Someone in the shower presses this button with a thumb to work a soap pump, through 9 mm and with up to 100 N at the end of the stroke. It fixes for good, without tools, to a hollow piston stem of 11 mm outside diameter. From the stem's end, the stem's bore runs from 8.2 to 7.9 mm over 14.5 mm and then necks to 6.7 mm, and two opposite windows 4.4 mm wide lie 16.2 to 18.9 mm deep. A return spring, 15 mm inside and 17 mm outside, bears in the plane of the stem's end with 8.1 N at rest and 12.3 N pressed; the round housing opening is 36.8 mm across, with its mouth 12 mm and its floor 30.7 mm behind that plane at rest. The yearly need is 180,000, in satin silver.

The stem's windows ask for a snap. A central peg 19 mm long ends in two prongs, slit over 15 mm so that they can bend, with barbs 0.6 mm high that spring out into the windows. They only have to hold against the spring; the thumb's force goes from the button's floor straight into the stem's end, at about 100 / 22.7 = 4.4 MPa.

I mould it in ABS and paint it. The dome is 34 mm across and 2.5 mm high. An 18 mm skirt keeps its end inside the housing at rest, and still stops 3.7 mm short of the housing's floor when pressed. A rim at that end, 36 mm across, takes side knocks.

Square barb faces need mould slides, so two openings in the skirt let them through, hidden behind the housing's mouth. Four ribs stiffen the dome and centre the spring, and a groove round the peg's root guards against a sink mark.

The part in FreeCAD (millimetres):

```python
"""Button. z = 0 is the rim of the dome, and the floor on which the piston's stem and the spring bear."""

import math

import FreeCAD as App
import Part
from FreeCAD import Vector

WALL = 1.8
DRAFT, CORE_DRAFT = 0.5, 0.8  # degrees, on the peg's slits and on the ribs
PLAY = 0.2
ARCH_R = 18.4
RIB = 1.2
BUTTON_D = 34
DOME = 2.5
BUTTON_L, FLOOR_R, RELIEF = 18, 8.8, 0.7
PEG_D, PEG_BORE, PEG_L = 8, 4.6, 19
PEG_STEP, PEG_CATCH, PEG_BARB = 14.5, 16.3, 0.6  # the neck behind its barbs, from the button's floor, and their height
PEG_NECK_R, BARB_W = PEG_D / 2 - 0.1 - PEG_BARB, 4.4

O, X, Z = Vector(0, 0, 0), Vector(1, 0, 0), Vector(0, 0, 1)


def outline(points):
    """Edges through points (x, z) of the XZ plane."""
    return Part.makePolygon([Vector(x, 0, z) for x, z in points]).Edges


def drafted_bar(x, length, width, height, draft):
    """Bar along x, standing on z = 0, whose four sides lean inwards by draft."""
    d = height * math.tan(math.radians(draft))
    bar = Part.makeWedge(
        x, 0, -width / 2, -width / 2 + d, x + d,
        x + length, height, width / 2, width / 2 - d, x + length - d,
    )
    return bar.rotated(O, X, 90)


r, peg = BUTTON_D / 2, PEG_D / 2
skirt, rim, barb = r + PLAY, ARCH_R - 2 * PLAY, PEG_NECK_R + PEG_BARB
crown_r = (r**2 + DOME**2) / (2 * DOME)
half = math.asin(r / crown_r) / 2
crown = Part.Arc(
    Vector(0, 0, DOME),
    Vector(crown_r * math.sin(half), 0, DOME - crown_r * (1 - math.cos(half))),
    Vector(r, 0, 0),
)
profile = outline([
    (r, 0),
    (skirt, RIB - BUTTON_L), (rim, RIB - BUTTON_L), (rim, -BUTTON_L),  # rim against side knocks
    (skirt - WALL + 0.1, -BUTTON_L), (r - WALL, -WALL + 0.4), (FLOOR_R, 0),
    (peg + 0.8, 0), (peg + 0.7, RELIEF), (peg + 0.05, RELIEF),  # groove against sink over the peg
    (barb, -PEG_STEP), (PEG_NECK_R, -PEG_STEP), (PEG_NECK_R - 0.1, -PEG_L),  # peg
    (PEG_BORE / 2, -PEG_L), (PEG_BORE / 2 - PLAY, RELIEF), (0, RELIEF),
    (0, DOME),
])
button = Part.Face(Part.Wire([crown.toShape()] + profile)).revolve(O, Z, 360)
button = button.rotated(O, Z, 60)  # the seam goes where a rib and a slit will be
circles = [e for e in button.Edges if not e.Degenerated and isinstance(e.Curve, Part.Circle)]
button = button.makeFillet(0.5, [e for e in circles if abs(e.Curve.Radius - r) < 1e-4])

# four ribs stiffen the dome and centre the spring
rib_l = r - FLOOR_R - 1
rib = drafted_bar(FLOOR_R, rib_l, RIB, 4, CORE_DRAFT).rotated(O, X, 180)  # facing down
for a in (60, 120, 240, 300):
    button = button.fuse(rib.rotated(O, Z, a))

# two barbed prongs, slit from the peg, snap into the stem's windows
prong = Part.Face(Part.Wire(outline([
    (PEG_NECK_R - PLAY, -PEG_CATCH), (barb, -PEG_CATCH),
    (barb, -PEG_CATCH - 0.6), (PEG_NECK_R - PLAY, -PEG_L),
    (PEG_NECK_R - PLAY, -PEG_CATCH),
]))).revolve(O, Z, 60)
for a in (-30, 150):
    button = button.fuse(prong.rotated(O, Z, a))
slit = drafted_bar(PEG_NECK_R - PLAY - 1.5, 3, RIB + 0.1, PEG_L - 4, DRAFT).translated(Vector(0, 0, -PEG_L))
for a in (54, 126, 234, 306):
    button = button.cut(slit.rotated(O, Z, a))

# two openings in the hidden end of the skirt, through which the barbs' square faces are moulded
opening_l = 2 * WALL + 1
for x in (-r, r):
    button = button.cut(Part.makeBox(
        opening_l, BARB_W, PEG_CATCH - PEG_STEP, Vector(x - opening_l / 2, -BARB_W / 2, -PEG_CATCH)
    ))

result = button.removeSplitter()
Part.show(result)
```
